Two of these guard the camera in a drone's nose and take the first blow in a crash, so 1,000 are needed a year. Measured from the board centre, nose toward -x, and up from the main plate's top: the plate, 1.9 to 2.1 mm thick, ends at x = -55 and takes M2 x 10 screws from below at x = -48.5 and -39.5, and a deck rests at height 25 on M2 screws at x = -34 and -29, with about 5.7 N a side. A side plate lies against the outer face, 2 mm from the line of those screws, with M3 screws at (-79.5, 49), (-63.5, 2.5) and (-41.5, 28.5), the last running on into a spacer; the camera pivots at (-77, 31.5), and the floor is 13 mm down.

The nose takes the blow, so I want a metal with a high yield: 7075-T6, profiled from 4 mm sheet, which puts the M2 screws on its centreline. The bow runs 22 mm ahead of the camera's pivot.

A fork grips the main plate from both sides. Its slot is 2.14 mm, enough for the thickest sheet, and the screws spring the 2.86 mm lower tongue shut. The upper jaw is threaded 6.5 mm deep, while the screws reach in about 5 mm, so they clamp before they bottom. Thin sheet strains the tongue most, so the torque must be held.

A prong 6 mm deep carries the deck, with its top at 25 mm. The first two side holes are tapped M3, and the third is a clear 3.2 mm for the spacer's screw. Chamfers of 0.4 mm take the sharp edge off both faces.

The part in build123d (millimetres):

```python
"""Hoop, lying on its side: x from the board centre, y up from the main plate's top, z = 0 in the middle of the sheet."""

from build123d import *

M3 = 3
M3_CLEAR = 3.2
M2, M2_CLEAR, M2_CORE = 2, 2.2, 1.6
PLATE_T = 2
LOWER_BAY = 25
HOOP_T, HOOP_CHAMFER = 4, 0.4
BROW_HOLE, FOOT_HOLE, CROSS_HOLE = (-79.5, 49), (-63.5, 2.5), (-41.5, 28.5)
FORK_ROOT, FORK_END, FORK_PLAY = -56.3, -35.5, 0.14  # the main plate's sheet is ordered 1.9 to 2.1 thick; the screws, at 0.3 N m, spring the tongue onto it
FORK_FLOOR, TONGUE_BOTTOM, JAW_TOP = -PLATE_T - FORK_PLAY, -5, 8
FORK_SCREWS, FORK_THREAD, FORK_DRILL = (-48.5, -39.5), 6.5, 8
PRONG_END, PRONG_BOTTOM, PRONG_SCREWS = -25, 19, (-34, -29)
HOOP_OUTLINE = [
    (FORK_END, FORK_FLOOR, 0.7), (FORK_END, TONGUE_BOTTOM, 0.7), (-51, TONGUE_BOTTOM, 1.2), (-52, -9.5, 1.2),  # tongue and heel
    (-82, 0, 14), (-100, 31, 6), (-95, 43.5, 22), (-80, 56, 6),  # outside of the bow
    (-74, 51.5, 1), (-74, 43, 4.5), (-87, 46, 5), (-92.5, 39, 14), (-95, 31, 4),  # brow
    (-78.5, 2.5, 11), (-68, 2.5, 2), (-66, 7, 3), (-58.5, 5.5, 3),  # inside of the bow, foot boss
    (-50, 15.5, 12), (-48.5, 24.5, 10), (-44.5, 33.3, 4), (-35, 33.3, 3.8), (-39.3, LOWER_BAY, 1.1),  # pillar
    (PRONG_END, LOWER_BAY, 0), (PRONG_END, PRONG_BOTTOM, 2), (-45.5, PRONG_BOTTOM, 5), (-45.5, JAW_TOP, 5),  # prong
    (FORK_END, JAW_TOP, 1.5), (FORK_END, 0, 0.7), (FORK_ROOT, 0, 1.05), (FORK_ROOT, FORK_FLOOR, 1.05)]  # jaw and slot


def rounded(corners):
    """A face through corners (x, y, radius)."""
    turn = sum(a[0] * b[1] - a[1] * b[0] for a, b in zip(corners, corners[1:] + corners[:1]))
    with BuildSketch(mode=Mode.PRIVATE) as face:
        Polygon(*[c[:2] for c in (corners if turn > 0 else corners[::-1])], align=None)
        for x, y, r in corners:
            if r:
                fillet(face.vertices().sort_by_distance((x, y, 0))[0], r)
    return face.sketch


def drill(places, d):
    """Holes through the piece in hand."""
    with Locations(*places):
        Hole(d / 2)


def bore(x, d, low, high):
    with BuildSketch(Plane.XZ.offset(-low), mode=Mode.PRIVATE) as mouth:
        with Locations((x, 0)):
            Circle(d / 2)
    extrude(mouth.sketch, high - low, dir=(0, 1, 0), mode=Mode.SUBTRACT)

with BuildPart() as hoop:
    extrude(rounded(HOOP_OUTLINE), HOOP_T / 2, both=True)
    chamfer(hoop.edges().group_by(Axis.Z)[0] + hoop.edges().group_by(Axis.Z)[-1], HOOP_CHAMFER)
    drill([BROW_HOLE, FOOT_HOLE], M3)
    drill([CROSS_HOLE], M3_CLEAR)
    for x in FORK_SCREWS:
        bore(x, M2_CLEAR, TONGUE_BOTTOM, FORK_FLOOR)
        bore(x, M2_CORE, 0, FORK_DRILL)
        bore(x, M2, 0, FORK_THREAD)
    for x in PRONG_SCREWS:
        bore(x, M2, PRONG_BOTTOM, LOWER_BAY)

result = hoop.part
```
